Neighbouring coils in a six-tooth spindle motor belong to different phases, with 200 V rms between them, 283 V at the peak, and each of the six slots needs a piece of insulation to part its two coil sides; that makes 12,000 pieces a year. It stands in the slot's middle plane, between the slot wedge at 10.48 mm from the motor's axis and the slot liner at 14.8 mm; past the liner's ends, the end turns beside it lie from 11 to 14.8 mm from the axis. Measured rearwards from the liner's front end, the liner ends at 64 mm, the end turns run from -4 to 68 mm, sleeved links cross from coil to coil between 68 and 69.5 mm, and an earthed steel web stands at -5.5 mm; the piece slides in from the front after winding and before the wedge, should take little room from the copper, is soaked in resin, and works in a winding that is switched off at 120 °C.

Two phases have to stay apart along the whole slot and through the end turns at both ends. Aramid paper stands the 120 °C easily and takes up the resin that bonds it in place, and a plain rectangle needs only a simple cutting die.

The width is 14.8 - 10.48 = 4.32 mm, which fills the height from wedge to liner, so no wire can stray round an edge in the slot. Past the liner's ends the end turns, from 11 to 14.8 mm, keep within the same width.

The length is 73 mm, from -5 to 68 mm. The front end stands 1 mm proud of the end turns and still clears the earthed web by 0.5 mm. The rear end stops level with the end turns, because the links cross there and have their own sleeves.

At 0.2 mm thick the paper sees 283 / 0.2 = 1,415 V/mm at the peak, far below what aramid paper withstands. It takes only 4.32 x 0.2 = 0.9 mm² of the slot.

The model, in FreeCAD:

```python
"""Phase separator.

z runs rearwards from its front end, which stands 5 mm ahead of the liner's front end.
x runs outwards from its inner edge, which stands 10.48 mm from the motor's axis.
"""

import FreeCAD as App
import Part
from FreeCAD import Vector

CORE_L = 60
SLOT_IN = 9.9
SLOT_OUT = 15
INSULATOR_T = 2
PAPER_T = 0.2
WEDGE_T = 0.38
LINER_L = CORE_L + 2 * INSULATOR_T
WEDGE_IN = SLOT_IN + PAPER_T  # the wedge laps both lips of the liner
COIL_IN, COIL_OUT = WEDGE_IN + WEDGE_T, SLOT_OUT - PAPER_T
END_TURN_L = 4
SEPARATOR_PROUD = 1
SEPARATOR_L = LINER_L + 2 * END_TURN_L + SEPARATOR_PROUD

separator = Part.makeBox(COIL_OUT - COIL_IN, PAPER_T, SEPARATOR_L, Vector(0, -PAPER_T / 2, 0))

result = separator
Part.show(result)
```
